A wheel arm of a tracked vehicle swings about this pin, which stands out sideways from a hollow steel beam.

Interfaces, measured outward from the beam's outer face:
- The beam is 40 mm wide with 2 mm walls, bored 25 mm through both. A 6 mm steel plate with the same hole lies on its inner face.
- The arm's hub is 60 mm long and starts at 4 mm. It has bushes of 25 mm bore, grease seals for a 25 mm shaft, and a 1.5 mm thrust washer of 26 mm bore at each end.
- The hub needs 0.2 to 0.4 mm of end float and must come off outward for service.
- An M16 lock nut on a steel washer, 50 mm across, 3 mm thick and of 17 mm bore, keeps the hub and its outer thrust washer on the pin.

Loads: 5.5 kN across the pin at 46 mm in a jolt, or about 190 N m when the vehicle turns on the spot. The arm swings up to 7 degrees each way.

Mud and water. 300 a year; every gram counts.

The jolt is the worse load case: 5.5 kN x 46 mm = 253 N m at the beam. At 25 mm diameter that is about 165 MPa, so S355 is enough, and it welds well. The pin is turned from bar.

The tail is 50 mm long: 40 for the beam, 6 for the plate and 4 to weld against. Held at both walls, it passes the moment on as a pair of forces. A 40 mm collar, 2.35 mm thick, sets the inner thrust washer.

The running seat is 24.96 mm in diameter and 63.3 mm long. Hub and washers take 63 mm of it, which leaves 0.3 mm of float however hard the nut is tightened. Its end has a 2 mm lead-in for the seals, then an M16 nose.

A 16 mm hole, 36 mm deep, lightens the tail. It stops 14 mm short of the collar, so the most heavily bent section stays solid.

CAD program (CadQuery, mm):

```python
"""Pivot pin."""

import cadquery as cq

AXLE_THREAD = 16
AXLE_NOSE = 26
BEAM_X = 384
BEAM_W = 40
WEB_DOUBLER_T = 6
ARM_X = 408
PIVOT_D, BOSS_D, BOSS_L, END_FLOAT = 25, 40, 60, 0.3
PIN_BORE_D, PIN_BORE_L = 16, 36  # lightens the pivot pin's tail, and ends short of the collar
THRUST_WASHER = (26, 44, 1.5)


def turned(profile):
    """A body of revolution about z from (radius, z) corners."""
    return cq.Workplane("XZ").polyline(profile).close().revolve(360, (0, 0, 0), (0, 1, 0))


BEAM_OUT = BEAM_X + BEAM_W / 2
PIVOT_SEAT_D = PIVOT_D - 0.04
PIVOT_START, PIVOT_END = ARM_X - THRUST_WASHER[2] - END_FLOAT / 2, ARM_X + BOSS_L + THRUST_WASHER[2] + END_FLOAT / 2


def stub_profile(tail_d, tail_l, collar_d, collar_l, seat_d, seat_l, lead=0.7, nose=AXLE_NOSE):
    """A welded tail below z = 0, then a collar, a seat with its lead-in, a pilot for the washer and an M16 nose with its relief."""
    t, c, s, n = tail_d / 2, collar_d / 2, seat_d / 2, AXLE_THREAD / 2
    end = collar_l + seat_l
    return [(0, -tail_l), (t - 1, -tail_l), (t, 1 - tail_l), (t, 0), (c, 0), (c, collar_l - 0.7), (c - 0.7, collar_l), (s, collar_l), (s, end - lead), (s - 0.7, end),
            (n, end), (n, end + 2.5), (n - 1.5, end + 2.5), (n - 1.5, end + 5.5), (n, end + 5.5), (n, end + nose - 1.5), (n - 1.5, end + nose), (0, end + nose)]


PIVOT_PIN = stub_profile(PIVOT_D - 0.1, BEAM_W + WEB_DOUBLER_T + 4, BOSS_D, PIVOT_START - BEAM_OUT, PIVOT_SEAT_D, PIVOT_END - PIVOT_START, 2)

result = turned(PIVOT_PIN).faces("<Z").workplane(origin=(0, 0, 0)).hole(PIN_BORE_D, PIN_BORE_L)
```
